- Job: the slow gear in a pipe crawler's two-speed gearbox. It runs free on the output shaft until a sliding ring couples it.
- Datum: the end face of the cross-shaped part of that shaft. Beyond it the shaft is a 10 mm journal, and a bush begins at 10.1 mm.
- Driving pinion: module 1, 14 teeth, profile shift +0.3, axis 21 mm away, from 3.2 to 9.6 mm.
- Coupling ring: its bore is a cross with arms 8.25 mm wide, reaching to radius 9.4 mm. Engaged, its end stands at 2.7 mm; free, it is 3.3 mm behind the datum. A spring presses it on while the gears turn slowly.
- Ratio 2:1; torque up to 8 N·m, both ways.
- Greased, in a sealed hull.
- 200 a year.

The ratio asks for 28 teeth. The pinion's shift of +0.3 is matched by -0.3 here, which keeps the 21 mm centres.

The gear is 7 mm wide, a little more than the pinion, and has 0.2 mm of end play at each end. Four dogs stand 2.7 mm out of its face, between radii 6.5 and 9.2 mm, and the ring covers 2.5 mm of them. Their flanks taper so that the ring has 6 degrees of play each way. This gives a spring-pressed ring time to drop in, and the flanks still bear flat once the play is taken up.

At 8 N·m each dog carries 8 / (4 x 0.0066) = 303 N, or 38 MPa on its flank. The teeth see 570 N.

The blank is turned and hobbed, and the dogs are milled. Case-hardened 16MnCr5 takes the knocks of engagement on a hard skin over a tough core. The bore is ground afterwards to 10.04 mm, to run on the journal.

CAD program (FreeCAD, mm):

```python
"""Low gear. It runs free on the output shaft, always in mesh; the dog ring slides over the four dogs that stand on z = 0.
That face lies 2.9 mm beyond the brief's datum, and z runs back toward the datum."""

import math
import FreeCAD as App
import Part
from FreeCAD import Vector

Z = Vector(0, 0, 1)
RUN = 0.04
LEAD_IN = 0.5
SLIDE_PLAY = 0.25
BACKLASH = 0.1
BOX_W = 7
BUSH_ID = 10
LOW_GEAR = (14, 28)
LOW_SHIFT = 0.3
CROSS_W = 8
CROSS_R = 9.2
DOG_H = 2.7
DOG_R = 6.5
DOG_PLAY = 6


def seats(shape, points, way, d, depth):
    """Bores with a lead-in."""
    for p in points:
        shape = shape.cut(Part.makeCylinder(d / 2, depth, p, way))
        shape = shape.cut(Part.makeCone(d / 2 + LEAD_IN, d / 2, LEAD_IN, p, way))
    return shape


def polar(r, angle):
    return Vector(r * math.cos(angle), r * math.sin(angle), 0)


def line(a, b):
    return Part.LineSegment(a, b).toShape()


def arc(a, b, c):
    return Part.Arc(a, b, c).toShape()


def flank(module, teeth, shift=0.0, backlash=BACKLASH):
    """(radius, half the tooth's angle) from root to tip of a 20 degree involute tooth."""
    alpha, pitch_r = math.radians(20), module * teeth / 2
    base, root, tip = pitch_r * math.cos(alpha), pitch_r + module * (shift - 1.25), pitch_r + module * (shift + 1)
    half = (math.pi * module / 2 + 2 * shift * module * math.tan(alpha) - backlash) / (2 * pitch_r) + math.tan(alpha) - alpha
    start = max(base, root + 0.3 * module)
    angle = lambda r: half - math.tan(math.acos(base / r)) + math.acos(base / r)
    return [(root, angle(start) + 0.12 * module / root), *[(r, angle(r)) for r in (start, (2 * start + tip) / 3, tip)]]


def spur(module, teeth, start, width, shift=0.0):
    """Spur teeth about z, one of them on +x."""
    root, low, mid, tip = flank(module, teeth, shift, BACKLASH * module)
    pitch = 2 * math.pi / teeth
    rim = []
    for k in range(teeth):
        a = k * pitch
        rim += [
            line(polar(root[0], a - root[1]), polar(low[0], a - low[1])),
            arc(*[polar(r, a - t) for r, t in (low, mid, tip)]),
            arc(*[polar(tip[0], a + s * tip[1]) for s in (-1, 0, 1)]),
            arc(*[polar(r, a + t) for r, t in (tip, mid, low)]),
            line(polar(low[0], a + low[1]), polar(root[0], a + root[1])),
            arc(*[polar(root[0], a + t) for t in (root[1], pitch / 2, pitch - root[1])]),
        ]
    face = Part.Face(Part.Wire(rim))
    face.translate(Vector(0, 0, start))
    return face.extrude(Z * width)


teeth = LOW_GEAR[1]
shift = -LOW_SHIFT
length = BOX_W

play = math.radians(DOG_PLAY)
# half the dog's angle at radius r; its sides close in by the play toward the rim
side = lambda r: math.asin((CROSS_W + SLIDE_PLAY) / 2 / r) - play
inner, outer = side(DOG_R), side(CROSS_R)
dog = Part.Face(Part.Wire([
    line(polar(DOG_R, -inner), polar(CROSS_R, -outer)),
    arc(*[polar(CROSS_R, s * outer) for s in (-1, 0, 1)]),
    line(polar(CROSS_R, outer), polar(DOG_R, inner)),
    arc(*[polar(DOG_R, s * inner) for s in (1, 0, -1)]),
])).extrude(Z * DOG_H)

part = spur(1, teeth, -BOX_W, BOX_W, shift)
part = part.multiFuse([dog.rotated(Vector(0, 0, 0), Z, k * 90) for k in range(4)]).removeSplitter()
part = seats(part, [Vector(0, 0, 0)], -Z, BUSH_ID + RUN, length)

result = part
Part.show(result)
```
